Between the two rear tyres of a forklift a single leg joins the wheels' through axle to the kingpin above. The axle lies across the truck, 190 mm above the floor, with a 60.07 mm seat in the leg. The kingpin's foot ends at 300 mm: a 93 mm round, flattened to 60 mm across the truck, with a centring spigot 15.9 mm in diameter and 15 mm long. The tyres leave a gap of 72 mm. In a sideways skid the floor pushes with 14 kN along the axle's direction, under 16 kN of weight. Spray and grit are constant. 200 a year.

The gap between the tyres decides the width: 60 mm leaves 6 mm on each side and matches the kingpin's flats. I saw the leg from S355 flat bar, 100 × 60 mm and 165 mm long, which needs no forging die.

The bore is 60 mm, so the axle is a press fit of 0.07. Beside it 40 mm of steel remain, and there the skid gives 14 kN × 190 mm / 24,000 mm³ = 110 MPa, about a third of yield.

The top is butt-welded to the foot. Both long edges carry 18 mm bevels, filled flush, because bending is highest at those faces: 4.2 kN·m, some 90 to 95 MPa. A 16 mm pilot hole takes the spigot and centres the two pieces before welding.

The part in FreeCAD (millimetres):

```python
"""Steering leg. Butt-welded to the kingpin's foot, both bevels filled flush: with the tyres skidding sideways, 90 MPa at the weld's face and 36 at its root."""

import math
import FreeCAD as App
import Part
from FreeCAD import Vector

REAR_TYRE_D = 380
REAR_AXLE_Z = REAR_TYRE_D / 2


def drilled(d, depth, at):
    """A blind hole that ends in the drill's point."""
    point = d / 2 / math.tan(math.radians(59))
    hole = Part.makeCylinder(d / 2, depth, at - Vector(0, 0, depth))
    return hole.fuse(Part.makeCone(0, d / 2, point, at - Vector(0, 0, depth + point)))


LEG, LEG_Z, LEG_BEVEL, LEG_PILOT = (100, 60), (135, 300), 18, (16, 15)  # the leg between the tyres
AXLE_D = 60

half, top = LEG[1] / 2, LEG_Z[1]
x = -LEG[0] / 2
outline = Part.makePolygon([
    Vector(x, half, LEG_Z[0]),
    Vector(x, half, top - LEG_BEVEL),
    Vector(x, half - LEG_BEVEL, top),
    Vector(x, -half + LEG_BEVEL, top),
    Vector(x, -half, top - LEG_BEVEL),
    Vector(x, -half, LEG_Z[0]),
    Vector(x, half, LEG_Z[0]),
])
leg = Part.Face(outline).extrude(Vector(LEG[0], 0, 0))
leg = leg.cut(Part.makeCylinder(AXLE_D / 2, LEG[1], Vector(0, -half, REAR_AXLE_Z), Vector(0, 1, 0)))
leg = leg.cut(drilled(LEG_PILOT[0], LEG_PILOT[1] + 3, Vector(0, 0, top)))

result = leg
Part.show(result)
```
